Design the body that holds a servo motor's wound stator and carries away its heat, about 60 W from the hot copper alone. Stations run back from its front end; angles run anticlockwise from the right, seen from behind.

It fills 101 mm between two end shields. Both have 117.96 mm spigots, 5 long, with O-rings, and four M5 screws on a 136 circle at 31° from horizontal and every 90°. At the rear, four more screw tips project 1.5 mm at 59° and every 90°.

The steel stack is 118.09 in diameter, 50 long, from 24 to 74. It goes in from the front and passes on 18 N m, also when hot.

The section is at most 130 square. M8 bolts on a 145 circle, at 45°, need a way in from behind for their 13 mm heads. On top sits a 40 mm square socket block at 80.5, with four M3 on a 32 square, a 14 mm lead hole at 86.5 and an M4 earth screw at 74, 6 mm to the right of the centre line, seen from behind. Sealing is IP65; 3,000 a year.

The section is constant along its length, so a 6063 extrusion gives the cooling grooves and the bolt notches without machining. The notches leave 1.5 mm between an M8 head and the round wall. The top keeps a flat 43 mm wide for the block's gasket.

The profile's 116 mm bore is opened to 118 from the front, down to 74 mm, where the step stops the stack. The 0.09 mm shrink fit centres the stack, but aluminium outgrows steel by 118 × 11.5e-6 mm per kelvin, so the grip is gone after 66 K. A groove of 118.2 over the middle 30 mm therefore holds epoxy. Its 11,000 mm² take 18 N m at 0.03 MPa.

The M5 threads are 15 mm deep and drilled after boring, true to the bore. The M3 holes are blind, so they open no leak into the motor. Clearance holes 4 mm deep at the rear take the projecting screw tips.

The part in build123d (millimetres):

```python
"""Stator housing. z runs back from its front end, and its top faces +y.

The AT_ stations and EARTH_POINT's count from the motor's flange face, FLANGE_T ahead of that end.
"""

from functools import cache
from math import cos, radians, sin, tan
from build123d import *

CUT = Mode.SUBTRACT
UP = (Align.CENTER, Align.CENTER, Align.MIN)


def polar(r, angle):
    return r * cos(radians(angle)), r * sin(radians(angle))


def circle_of(d, count, first):
    """Points evenly spaced on a pitch circle."""
    return [polar(d / 2, first + 360 * k / count) for k in range(count)]


def square_of(side, x=0, y=0):
    return [(x + a * side / 2, y + b * side / 2) for a, b in ((1, 1), (-1, 1), (-1, -1), (1, -1))]


def lean(depth, angle):
    """How far a drafted wall leans over its depth."""
    return depth * tan(radians(angle))


FRAME = 130  # the usual 130 square servo flange: 110 h7 pilot, four 9 holes on a 145 circle
FLANGE_T = 14
HOUSING_L = 101
LOBE, TUBE_R, LOBE_CORNER = 41.5, 64.5, 1.5
GROOVE_W, GROOVE_DEPTH = 3, 2.5
FLANK_GROOVES = [4.4 + 4.7 * k for k in range(8)]
TOP_GROOVES = FLANK_GROOVES[4:]
NOTCH_GROOVES, NOTCH_GROOVE_W, NOTCH_GROOVE_DEPTH = [54 + 3.5 * k for k in range(3)], 1.6, 1
TIE_PCD, TIE_ANGLE = 136, 31
TAPPED_PORTS = circle_of(TIE_PCD, 4, TIE_ANGLE)
CLEAR_PORTS = circle_of(TIE_PCD, 4, 90 - TIE_ANGLE)
TAP_DRILL = {3: 2.5, 4: 3.3, 5: 4.2, 6: 5, 12: 11}
CLEAR = {3: 3.4, 4: 4.5, 5: 5.5}
PORT_THREAD, PORT_DRILL, TIE_RELIEF = 15, 18, 4
AT_BLOCK = 94.5
SOCKET_PITCH = 32
BORE_D = 118
PROFILE_BORE = 116
SPIGOT_L = 5
SHEET, SHEETS, AT_STACK = 0.5, 100, 38
STACK_L = SHEET * SHEETS
AT_STACK_END = AT_STACK + STACK_L
BOND_D, BOND_SHEETS = 118.2, range(20, 80)  # the housing's glue groove, and the sheets that lie in it
LEAD_HOLE_D, AT_LEAD_HOLE, EARTH_POINT = 14, 100.5, (6, 88)
BLOCK_THREAD, BLOCK_DRILL = 5.3, 6.1


def outline(points, plane=Plane.XY):
    with BuildSketch(plane) as sketch:
        with BuildLine():
            Polyline(*points, close=True)
        make_face()
    return sketch.sketch


def turn(points, mode=Mode.ADD):
    """Revolves a closed (radius, z) section about the axis."""
    revolve(outline(points, Plane.XZ), Axis.Z, mode=mode)


def bore(contour):
    turn([(0, contour[0][1]), *contour, (0, contour[-1][1])], CUT)


def ring(r0, r1, z0, z1, mode=Mode.ADD):
    turn([(r0, z0), (r1, z0), (r1, z1), (r0, z1)], mode)


def rounds(points, d, z0, z1, mode=Mode.ADD, plane=Plane.XY):
    """Pins, or with CUT holes, from z0 to z1 above a plane."""
    with Locations(*[plane * Pos(x, y, (z0 + z1) / 2) for x, y in points]):
        Cylinder(d / 2, abs(z1 - z0), mode=mode)


def cones(points, d0, d1, z0, z1, mode=Mode.ADD, plane=Plane.XY):
    (z0, d0), (z1, d1) = sorted([(z0, d0), (z1, d1)])
    with Locations(*[plane * Pos(x, y, z0) for x, y in points]):
        Cone(d0 / 2, d1 / 2, z1 - z0, align=UP, mode=mode)


def blind_threads(points, size, thread, drill, z, way, plane=Plane.XY):
    """Tapped holes that enter at z and run toward way, with the drill's point."""
    core = TAP_DRILL[size]
    rounds(points, size, z, z + way * thread, CUT, plane)
    rounds(points, core, z, z + way * drill, CUT, plane)
    cones(points, core, 0, z + way * drill, z + way * (drill + lean(core / 2, 20)), CUT, plane)


TOP = Plane((0, 0, 0), x_dir=(1, 0, 0), z_dir=(0, -1, 0))


def lobed_outline():
    with BuildSketch() as sketch:
        RectangleRounded(FRAME, 2 * LOBE, LOBE_CORNER)
        RectangleRounded(2 * LOBE, FRAME, LOBE_CORNER)
        Circle(TUBE_R)
        fillet([v for v in sketch.vertices() if abs(v.center().length - TUBE_R) < 0.01], 1)
    return sketch.sketch


@cache
def housing_profile():
    """The extrusion, with its cooling grooves. Screw holes are drilled in it afterwards, true to the bore."""
    with BuildSketch() as sketch:
        add(lobed_outline())
        both = (-1, 1)
        with Locations(*[(a * FRAME / 2, b * g) for a in both for b in both for g in FLANK_GROOVES]):
            RectangleRounded(2 * GROOVE_DEPTH, GROOVE_W, 0.8, mode=CUT)
        with Locations(*[(b * g, a * FRAME / 2) for a in both for b in both for g in TOP_GROOVES]):
            RectangleRounded(GROOVE_W, 2 * GROOVE_DEPTH, 0.8, mode=CUT)
        with Locations(*[(a * g, b * LOBE) for a in both for b in both for g in NOTCH_GROOVES]):
            RectangleRounded(NOTCH_GROOVE_W, 2 * NOTCH_GROOVE_DEPTH, 0.5, mode=CUT)
        with Locations(*[(b * LOBE, a * g) for a in both for b in both for g in NOTCH_GROOVES]):
            RectangleRounded(2 * NOTCH_GROOVE_DEPTH, NOTCH_GROOVE_W, 0.5, mode=CUT)
        Circle(PROFILE_BORE / 2, mode=CUT)
    return sketch.sketch


def seat(z, way, depth):
    """The bore that takes a spigot or the stator, with its lead-in."""
    return [(BORE_D / 2 + 0.5, z), (BORE_D / 2, z + way), (BORE_D / 2, z + way * depth), (PROFILE_BORE / 2 - 0.5, z + way * depth)]


STATOR_SEATS = [seat(0, 1, AT_STACK_END - FLANGE_T), seat(HOUSING_L, -1, SPIGOT_L + 1)]
BLOCK_SCREWS = square_of(SOCKET_PITCH, 0, AT_BLOCK - FLANGE_T)
LEAD_HOLE, EARTH_HOLE = (0, AT_LEAD_HOLE - FLANGE_T), (EARTH_POINT[0], EARTH_POINT[1] - FLANGE_T)
BOND_GROOVE = (BOND_D / 2, *(AT_STACK - FLANGE_T + SHEET * k for k in (BOND_SHEETS.start, BOND_SHEETS.stop)))

with BuildPart() as part:
    extrude(housing_profile(), HOUSING_L)
    for contour in STATOR_SEATS:
        bore(contour)
    ring(PROFILE_BORE / 2, *BOND_GROOVE, CUT)
    blind_threads(TAPPED_PORTS, 5, PORT_THREAD, PORT_DRILL, 0, 1)
    blind_threads(TAPPED_PORTS, 5, PORT_THREAD, PORT_DRILL, HOUSING_L, -1)
    rounds(CLEAR_PORTS, CLEAR[5], HOUSING_L - TIE_RELIEF, HOUSING_L, CUT)  # for the tie screws' tips
    blind_threads(BLOCK_SCREWS, 3, BLOCK_THREAD, BLOCK_DRILL, -FRAME / 2, 1, TOP)
    rounds([LEAD_HOLE], LEAD_HOLE_D, -FRAME / 2, -50, CUT, TOP)
    rounds([EARTH_HOLE], 4, -FRAME / 2, -50, CUT, TOP)

result = part.part
```
